Please design the front half of the round cover on our indoor robot's base. Heights are from the floor, radii from the robot's vertical axis, angles from straight ahead.

- Inside, plates of radius 221.7 mm back it at 95 to 101 mm and 213 to 216 mm.
- Below, the bumper ends at 44.4 mm and reaches radius 231. Nothing may rise above 216 mm, where a scanner looks out.
- A matching rear half meets it at ±90°. Strips bonded inside cover those seams.
- Four brackets with radial M4 nuts touch it from inside at ±65° and ±83°, height 201 mm.
- Two range sensors, 22 mm across, face outward at ±31°, height 144 mm, ending at radius 223.5.

Unfanned electronics behind it need at least 30 cm² of openings, none over 5 mm wide except at the sensors. It takes hands and mops, no structural load. 200 a year.

The cover is a plain half cylinder, so it needs no mould: 3 mm ABS is laser-cut flat, about 700 x 171 mm, and bent hot over a drum to 225 mm outside radius. That leaves 0.3 mm to the plates behind it.

It runs from 45 to 216 mm high and spans 179.85°, which gives a 0.6 mm seam at each side when the rear half does the same.

For cooling I use 4 mm holes in six rows, 8 mm apart in height and 2° apart round the shell. That leaves about 4 mm of plastic between holes. The 308 holes give 308 x 12.6 mm² = 39 cm².

Each sensor gets a 25 mm port, 1.5 mm clear all round. Holes that would come too near a port are left out, so at least 2 mm of material stays between them. Four 4.5 mm holes take the M4 screws. All openings are cut in the flat sheet.

The part in FreeCAD (millimetres):

```python
"""Base front shell."""

import math
import FreeCAD as App
import Part
from FreeCAD import Vector

WALL = 3  # formed and hot-bent ABS
SHEET = 3.04
CLEAR = {3: 3.4, 4: 4.5, 5: 5.5, 6: 6.6}  # ISO 273 medium
BASE_R, BASE_Z0, BASE_Z1 = 225, 45, 216
BASE_ARC = 179.85  # each half, in degrees
GRILLE_D, GRILLE_Z, GRILLE_ROWS, GRILLE_ROW_STEP = 4, 124, 6, 8
GRILLE_FROM, GRILLE_STEP, GRILLE_COLUMNS = 2.5, 2, 28  # degrees from the front, each side
SONAR_ANGLES = (31, -31)
SONAR_Z = 144
SONAR_PORT = 25
BLOCK_SCREW = 12
BRACKET_HOLE = BLOCK_SCREW - 0.2
LID_Z = BASE_Z1 - SHEET
BASE_BRACKETS = {"front": (-83, -65, 65, 83), "rear": (105, 145, 215, 255)}  # degrees from the front


def facing(r, angle, z):
    """A frame on a round cover: z points outward, y up."""
    turn = App.Rotation(Vector(0, 0, 1), angle)
    return App.Placement(turn.multVec(Vector(0, -r, z)), turn * App.Rotation(Vector(1, 0, 0), 90))


GRILLE_FIELD = [(GRILLE_FROM + column * GRILLE_STEP, GRILLE_Z + row * GRILLE_ROW_STEP) for column in range(GRILLE_COLUMNS) for row in range(GRILLE_ROWS)]
GRILLE = [(side * angle, z) for side in (-1, 1) for angle, z in GRILLE_FIELD
          if math.hypot(math.radians(angle - SONAR_ANGLES[0]) * BASE_R, z - SONAR_Z) > SONAR_PORT / 2 + GRILLE_D]
BASE_SCREW_Z = LID_Z - BRACKET_HOLE
BASE_SCREWS = {end: [facing(BASE_R, a, BASE_SCREW_Z) for a in angles] for end, angles in BASE_BRACKETS.items()}


def drill(diameter, frame):
    """A cutter through the wall, centred on the frame."""
    cutter = Part.makeCylinder(diameter / 2, 4 * WALL, Vector(0, 0, -2 * WALL))
    return cutter.transformed(frame.toMatrix())


def base_half(end):
    height = BASE_Z1 - BASE_Z0
    half = Part.makeCylinder(BASE_R, height, Vector(0, 0, BASE_Z0), Vector(0, 0, 1), BASE_ARC)
    half.rotate(Vector(0, 0, 0), Vector(0, 0, 1), (90 if end == "rear" else 270) - BASE_ARC / 2)
    half = half.cut(Part.makeCylinder(BASE_R - WALL, height + 2, Vector(0, 0, BASE_Z0 - 1)))
    return half.cut([drill(CLEAR[4], frame) for frame in BASE_SCREWS[end]])


shell = base_half("front")
shell = shell.cut([drill(GRILLE_D, facing(BASE_R, angle, z)) for angle, z in GRILLE])
shell = shell.cut([drill(SONAR_PORT, facing(BASE_R, angle, SONAR_Z)) for angle in SONAR_ANGLES])

result = shell
Part.show(result)
```
